A two-wheel robot with a castor at its nose can rear up when it pulls away. We want something at the tail that catches it: two a car, so two a year.

The wheels are 65 mm in diameter. The base plate is 3 mm acrylic with its underside 43.75 mm above the floor. It has a slot for each skid, 12.25 mm long fore and aft and 3.25 mm wide, centred 75 mm behind the axle. All that hangs near it is a screw head, 2.4 mm high and about 4 mm inboard of each slot.

The skid must stay clear when the car meets a 1:12 ramp (4.8° of pitch) and touch well before 20°, where the car would balance. Count on 8 N upward at the foot, the whole car on one skid, with 4 N of drag in any direction. Smooth indoor floors.

A flat blade that stands in the slot is enough, laser-cut from 3 mm acrylic so that it can be cemented to the plate. A 12 x 3 tongue fills the slot's depth, and 20 mm shoulders bear on the underside and take the upward push.

The foot is a 5 mm radius, so it slides instead of digging in. It hangs 8 mm above the floor, with its centre 80 mm behind the axle, and touches at 5.8°. At 6 mm it would touch at 4.3° and scrape on the ramp.

Sideways drag is the worst load: 4 N × 36 mm over a 12 x 3 tongue (18 mm³) is 8 MPa, which acrylic takes for a moment's touch.

The part in build123d (millimetres):

```python
"""Tail skid. Its shoulders bear on the plate's underside, at y = 0, and its tongue is cemented in a slot; x runs toward the tail from the slot's middle"""

from build123d import *

ACRYLIC_T = 3
TYRE_D = 65
AXLE_Z = TYRE_D / 2
GEARBOX_W = 22.5
PLATE_Z = AXLE_Z + GEARBOX_W / 2
SKID_W = 20
SKID_RAKE = 5
SKID_R = 5
SKID_CLEAR = 8
TONGUE_L = 12

with BuildPart() as skid:
    with BuildSketch():
        with BuildLine():
            foot = CenterArc((SKID_RAKE, SKID_CLEAR + SKID_R - PLATE_Z), SKID_R, 200, 160)
            Polyline(foot @ 1, (SKID_W / 2, 0), (-SKID_W / 2, 0), foot @ 0)
        make_face()
        Rectangle(TONGUE_L, ACRYLIC_T, align=(Align.CENTER, Align.MIN))
    extrude(amount=ACRYLIC_T)

result = skid.part
```
